This is the cross frame behind the rear battery well in a drone's body. It keeps the upper and lower shells in shape and braces the well. In a 3 g landing it may take half the load of a 4.7 kg battery, about 70 N.

Heights are from the waterline, widths from the centre plane. The frame stands between two ribs whose inner faces are at 187 either side. The shells are 1.4 mm ASA; the belly's inside is about 60 below the waterline at the centre. The well in front ends 37 above, and the hatch over it must stay free.

Cable bundles pass at 79 to 95 either side, from 16 below to 5 above. Leads and rainwater run along the belly, in a channel 60 wide and 15 deep. The radio shelf butts against the rear face. Fifty a year.

The frame is flat and lightly loaded, so I cut it by laser from 2 mm ASA sheet. It needs no tool, bonds well to the shells and grows with them in the heat.

Its edge follows the inside of the shells, less a glue line, and it is 374 mm wide to meet both ribs. The top is cut straight at 21 mm above the waterline, well under the hatch.

Two outer windows of 42 x 32 mm, centred 94 mm out, pass the cable bundles. Two inner ones of 52 x 44 mm take out weight and leave a 12 mm post in the middle. A notch 72 mm wide, from the belly up to 42 mm below the waterline, lets water and leads through. A 9 mm strip remains between that notch and the inner windows. All window corners are rounded by 8 mm, so that cracks do not start there.

The model, in CadQuery:

```python
"""Rear frame, seen from behind: x to the right, y up from the ground, so the waterline lies at y = 383. A station s is a distance aft of the nose."""

import math
import cadquery as cq

WATERLINE = 383  # widest line of body and inner wing, above the ground
EDGE = 2.8
LEADING = [(0, 0), (28, 4), (57, 26), (80, 68), (100, 120), (122, 168), (153, 208), (198, 234), (245, 247), (300, 254), (400, 257), (500, 257), (580, 257), (610, 258), (640, 266), (678, 291), (760, 355), (905, 472), (930, 492)]  # x, s
TRAILING = [(0, 830), (35, 816), (62, 780), (82, 742), (102, 708), (140, 665), (192, 631), (251, 612), (300, 604), (365, 599), (490, 597), (570, 597), (605, 599), (640, 607), (678, 622), (760, 658), (905, 722), (930, 733)]  # x, s
DIHEDRAL = [(0, 0), (250, 0), (450, 3), (600, 8), (680, 15), (905, 41), (930, 44)]  # x, rise
THICKNESS = [(0, 46), (300, 46), (500, 45), (640, 42), (905, 28), (930, 26)]  # x, wing thickness
CAMBER = 0.2  # of the thickness
BODY = [(0, 0, 0, 2.2, 140), (5, 20, 17, 2.2, 140), (20, 39, 32, 2.2, 140), (63, 64, 49, 2.3, 136), (120, 84, 59, 2.6, 130), (181, 98, 64, 3, 123), (260, 109, 66, 3.5, 116), (350, 112, 66, 3.8, 112), (470, 103, 65, 3.8, 109), (625, 79, 58, 3.1, 106), (740, 62, 51, 2.5, 106), (830, 50, 45, 2.3, 106), (970, 34, 39, 2.3, 106), (1115, 24, 35, 2.3, 106), (1300, 20, 31, 2.3, 106), (1492, 22, 15, 2.3, 106)]
ROOT_X = 189  # where the body ends
SHELL = 1.4
RIB = 2
GLUE = 0.15
ROOT_RIB_X = 188
FRAME = (580.4, 404, [(94, 381, 42, 32), (32, 372, 52, 44)])  # s, top, windows
FLOOR_Z = 344


def curve(rows, column=1):
    """A batten through one column of a table, over its first column: a natural cubic spline."""
    xs, ys = zip(*sorted((r[0], r[column]) for r in rows))
    steps = [b - a for a, b in zip(xs, xs[1:])]
    rates = [(b - a) / h for a, b, h in zip(ys, ys[1:], steps)]
    bends = [0.0] * len(xs)
    for _ in range(30):
        for k in range(1, len(steps)):
            bends[k] = (6 * (rates[k] - rates[k - 1]) - steps[k - 1] * bends[k - 1] - steps[k] * bends[k + 1]) / (2 * (steps[k - 1] + steps[k]))

    def value(x):
        k = sum(a <= x for a in xs[1:-1])
        t = (x - xs[k]) / steps[k]
        return (1 - t) * ys[k] + t * ys[k + 1] + (((1 - t) ** 3 - (1 - t)) * bends[k] + (t**3 - t) * bends[k + 1]) * steps[k] ** 2 / 6

    return value


def solve(f, a, b):
    """Where f changes its sign between a and b."""
    rising = f(a) < f(b)
    for _ in range(36):
        a, b = ((a + b) / 2, b) if (f((a + b) / 2) < 0) == rising else (a, (a + b) / 2)
    return (a + b) / 2


def spread(a, b, count):
    return [a + (b - a) * k / (count - 1) for k in range(count)]


def cos(degrees):
    return math.cos(math.radians(degrees))


def both_sides(rows):
    return [(-x, s) for x, s in rows[1:]] + rows


leading, trailing = (curve(both_sides(rows)) for rows in (LEADING, TRAILING))
rise = curve(DIHEDRAL)
thickness = curve(THICKNESS)
crown, keel, fullness, hump = (curve([(math.sqrt(r[0]), *r[1:]) for r in BODY], k) for k in (1, 2, 3, 4))


def naca(f):
    """Half thickness of a four-digit aerofoil of thickness 1, at the fraction f of its chord."""
    return 5 * (0.2969 * math.sqrt(f) - 0.126 * f - 0.3516 * f**2 + 0.2843 * f**3 - 0.1036 * f**4)


def chordwise(t):
    """Fraction of the chord, for t from 0 at the nose to 1 or -1 at the trailing edge: close steps at both ends."""
    return (1 - cos(168 * t)) / (1 - cos(168))


def body_depth(x, s, up, width):
    """How far the hump of the body stands above (up = 1) or below the waterline."""
    k = math.sqrt(max(s, 0))
    return (crown if up > 0 else keel)(k) * math.sqrt(max(1 - (abs(x) / width) ** fullness(k), 0)) / (1 + (abs(x) / hump(k)) ** 3.5)


def skin_z(x, s, up):
    """Height of the upper (up = 1) or lower skin: the aerofoil, blended with the hump of the body."""
    x = abs(x)
    f = min(max((s - leading(x)) / (trailing(x) - leading(x)), 0), 1)
    share = min(max((x - 70) / 150, 0), 1)
    wing = thickness(x) * (naca(f) + up * CAMBER * 4 * f * (1 - f)) * share * share * (3 - 2 * share)
    edge, inward = (leading, 1) if s < 428 else (trailing, -1)
    width = solve(lambda w: edge(w) + inward * (max(w - ROOT_X, 0) / 17) ** 2 - s, 0, 420)  # the hump fades out over the wing's root
    body = body_depth(x, s, up, max(width, 1e-6)) * math.sqrt(max(1 - (max(s - 745, 0) / 85) ** 3, 0))
    return WATERLINE + rise(x) + up * (math.hypot(wing, body) + EDGE / 2 * f)


def skin_point(x, t):
    """t runs round the section at x: from -1 at the lower trailing edge over the nose to 1 at the upper."""
    s = leading(x) + (trailing(x) - leading(x)) * chordwise(t)
    return cq.Vector(x, -s, skin_z(x, s, 1 if t > 0 else -1))


def closed(points):
    """A section: one spline round the nose, shut by the trailing edge."""
    nose = cq.Edge.makeSpline(points, parameters=list(range(len(points))))
    return cq.Wire.assembleEdges([nose, cq.Edge.makeLine(points[-1], points[0])])


def under_skin(x, t, depth):
    """The point depth under the skin."""
    along = skin_point(x, min(t + 0.004, 1)) - skin_point(x, max(t - 0.004, -1))
    out = cq.Vector(0, along.z, -along.y).normalized()
    lean = out.dot(skin_point(x + 1, t) - skin_point(x - 1, t)) / 2
    return skin_point(x, t) - out * (depth * math.hypot(1, lean))


def wing_section(x, depth):
    end = solve(lambda t: (skin_point(x, t) - skin_point(x, -t)).Length - 2 * depth - 2, 0.5, 1)
    return [under_skin(x, t, depth) for t in spread(-end, end, 33)]


def lining():
    """The room inside the shells, less the bond line."""
    return cq.Solid.makeLoft([closed(wing_section(x, SHELL + GLUE)) for x in spread(-ROOT_X, ROOT_X, 37)])


s, top, windows = FRAME
thick = RIB

# the body's section on the frame's smaller face, seen from behind
room = (
    cq.Workplane(obj=lining())
    .translate((0, s + 0.5 * RIB, 0))
    .rotate((0, 0, 0), (1, 0, 0), -90)
    .val()
)
sheet = cq.Face.makeFromWires(
    cq.Workplane("XY").center(0, top - 100).rect(2 * ROOT_RIB_X - RIB, 200).val()
)
outline = sheet.intersect(room).Faces()[0]
plate = cq.Workplane(obj=cq.Solid.extrudeLinear(outline, cq.Vector(0, 0, thick)))

for x, z, width, height in windows:
    plate = plate.cut(
        cq.Workplane("XY")
        .pushPoints([(x, z), (-x, z)])
        .rect(width, height)
        .extrude(thick)
        .edges("|Z")
        .fillet(8)
    )

# leads and water pass under it
plate = plate.cut(
    cq.Workplane("XY")
    .center(0, FLOOR_Z - 3 - 50)
    .rect(72, 100)
    .extrude(thick)
    .edges("|Z")
    .fillet(6)
)

result = plate
```
